Drives a slide's carriage along a fixed rack. Distances run down from the shoulder of the gearbox's vertical output shaft.

- Shaft: 22 diameter, 30 at the shoulder, 36 long, with a 6 × 6 × 28 key and an M8 thread in its end
- Rack: right-hand helical, normal module 1.5, 19.53°, pressure angle 20°; its teeth lie from 31.5 to 46.5 down, pitch line 22.3 from the axis
- Torque 11.4 N·m, peak 34 N·m, both ways, for 20,000 hours in light dust
- Axial tooth force up to 550 N, up or down
- A floor lies 48.5 down, 47.5 beside the wall; the retaining screw must stay above it
- A wall stands 28.2 from the axis, opposite the rack, and the pinion must move 3.5 toward it to leave the mesh

The pitch radius of 22.3 means 28 teeth, left-hand to suit the rack. Over the tips that is 47.6, so after moving 3.5 toward the wall there is still 0.9 of air.

At peak the tooth force is 34/0.0223, about 1.5 kN. Over 15 mm of rack that gives roughly 180 MPa at the tooth root. Wear over 20,000 hours matters more, so I use 16MnCr5, hobbed and case-hardened, with the bore ground afterwards to H7.

The teeth are 17 wide at the foot of a 36 mm hub that reaches up to the shoulder, 46.5 in all. The foot has a recess 30 across and 10 deep, which hides the retaining screw and its washer above the floor. The recess floor lies 0.5 beyond the shaft's end, so the screw clamps the pinion and not the shaft. Its corners are rounded by 0.5 against quench cracks.

CAD program (FreeCAD, mm):

```python
"""Pinion. Left-hand teeth at the foot of a long hub, which reaches up to the shoulder of the gearbox's shaft.
The solid's z runs up from the pinion's foot, which lies 46.5 below that shoulder. RAIL_Z, RACK_Z, CARRIAGE_Z and GEARBOX_Z
count from the underside of the slide's base, SHAFT_SHOULDER from the gearbox's foot."""

import math
import FreeCAD as App
import Part
from FreeCAD import Vector

SIDES = (-1, 1)
RAIL_Z = 22.5
BLOCK_H = 24
MODULE, TOOTH_PITCH, PRESSURE_ANGLE = 1.5, 5, 20
HELIX = math.degrees(math.acos(math.pi * MODULE / TOOTH_PITCH))
LEAN = math.tan(math.radians(HELIX))
BACKLASH = 0.1
RACK_Z = 10
PINION_TEETH, PINION_FACE = 28, 17  # 140 mm a turn; 47.6 over the tips, it passes the 49 between the rack's tips and the wall
PINION_R = PINION_TEETH * TOOTH_PITCH / (2 * math.pi)
PINION_HUB_D, PINION_RECESS_D, PINION_RECESS = 36, 30, 10
PINION_CHAMFER, PINION_FILLET, QUENCH_R = 0.5, 1, 0.5
CARRIAGE_Z = RAIL_Z + BLOCK_H
DRIVE_T = 12
SEAT_T = 10
GEARBOX_Z = CARRIAGE_Z + DRIVE_T + SEAT_T
SHAFT_D = 22
SHAFT_SHOULDER = -12
KEY_W = 6
KEYWAY_DEPTH = 2.8
PINION_L = GEARBOX_Z + SHAFT_SHOULDER - RACK_Z


def polar(radius, angle):
    return Vector(radius * math.cos(math.radians(angle)), radius * math.sin(math.radians(angle)), 0)


def turned(arc, *points):
    """A solid turned about z. Its section follows an arc through three (x, z) points, then straight lines through the others."""
    arc = [Vector(x, 0, z) for x, z in arc]
    points = [Vector(x, 0, z) for x, z in points]
    lines = Part.makePolygon([arc[-1]] + points + [arc[0]])
    section = Part.Face(Part.Wire([Part.Arc(*arc).toShape()] + lines.Edges))
    return section.revolve(Vector(0, 0, 0), Vector(0, 0, 1), 360)


def gear_section(teeth, module, helix=0.0, backlash=BACKLASH, addendum=1.0, dedendum=1.25):
    """Involute teeth across the axis, one of them on +x."""
    slant = math.cos(math.radians(helix))
    pitch_r = teeth * module / slant / 2
    pressure = math.atan(math.tan(math.radians(PRESSURE_ANGLE)) / slant)
    base_r, tip_r, root_r = pitch_r * math.cos(pressure), pitch_r + addendum * module, pitch_r - dedendum * module

    def half(radius):
        roll = math.acos(min(base_r / radius, 1))
        return math.degrees(math.pi / (2 * teeth) - backlash / (2 * pitch_r) + math.tan(pressure) - pressure - math.tan(roll) + roll)

    foot_r = max(base_r, root_r)
    radii = [foot_r + (tip_r - foot_r) * (k / 4) ** 1.5 for k in range(5)]
    edges = []
    for k in range(teeth):
        at, step = 360 * k / teeth, 360 / teeth
        flanks = []
        for s in SIDES:
            curve = Part.BSplineCurve()
            curve.interpolate([polar(r, at + s * half(r)) for r in radii])
            flank = [curve.toShape()]
            if root_r < base_r:
                flank = [Part.makeLine(polar(root_r, at + s * half(root_r)), polar(base_r, at + s * half(base_r)))] + flank
            flanks.append(flank)
        tip = Part.Arc(polar(tip_r, at - half(tip_r)), polar(tip_r, at), polar(tip_r, at + half(tip_r))).toShape()
        root = Part.Arc(polar(root_r, at + half(root_r)), polar(root_r, at + step / 2), polar(root_r, at + step - half(root_r))).toShape()
        edges += flanks[0] + [tip] + flanks[1][::-1] + [root]
    return Part.Wire(edges)


twist = -math.degrees(PINION_FACE * LEAN / PINION_R)
teeth = gear_section(PINION_TEETH, MODULE, HELIX).rotated(Vector(0, 0, 0), Vector(0, 0, 1), -twist / 2)
spine = Part.Wire(Part.makeLine(Vector(0, 0, 0), Vector(0, 0, PINION_FACE)))
guide = Part.Wire(Part.makeHelix(360 / abs(twist) * PINION_FACE, PINION_FACE, 1, 0, True).Edges)
sweep = Part.BRepOffsetAPI.MakePipeShell(spine)
sweep.setAuxiliarySpine(guide, True, False)
sweep.add(teeth)
sweep.build()
sweep.makeSolid()
pinion = sweep.shape()

r = PINION_HUB_D / 2
mid = PINION_FILLET * (1 - math.sqrt(0.5))
hub = turned(
    [(r, PINION_FACE + PINION_FILLET), (r + mid, PINION_FACE + mid), (r + PINION_FILLET, PINION_FACE)],
    (r + 2, PINION_FACE), (r + 2, PINION_RECESS), (0, PINION_RECESS),
    (0, PINION_L), (r - PINION_CHAMFER, PINION_L), (r, PINION_L - PINION_CHAMFER),
)

r, corner = SHAFT_D / 2, (PINION_RECESS_D / 2, PINION_RECESS)
mid = QUENCH_R * (1 - math.sqrt(0.5))
bore = turned(
    [(corner[0], corner[1] - QUENCH_R), (corner[0] - mid, corner[1] - mid), (corner[0] - QUENCH_R, corner[1])],
    (r, PINION_RECESS), (r, PINION_L - PINION_CHAMFER), (r + PINION_CHAMFER, PINION_L),
    (0, PINION_L), (0, 0), (corner[0], 0),
)

keyway = Part.makeBox(SHAFT_D / 2 + KEYWAY_DEPTH, KEY_W, PINION_L, Vector(0, -KEY_W / 2, 0))
keyway = keyway.makeFillet(QUENCH_R, [e for e in keyway.Edges if abs(e.Length - PINION_L) < 1e-6])

pinion = pinion.fuse(hub).removeSplitter()
result = pinion.cut(bore).cut(keyway).removeSplitter()
Part.show(result)
```
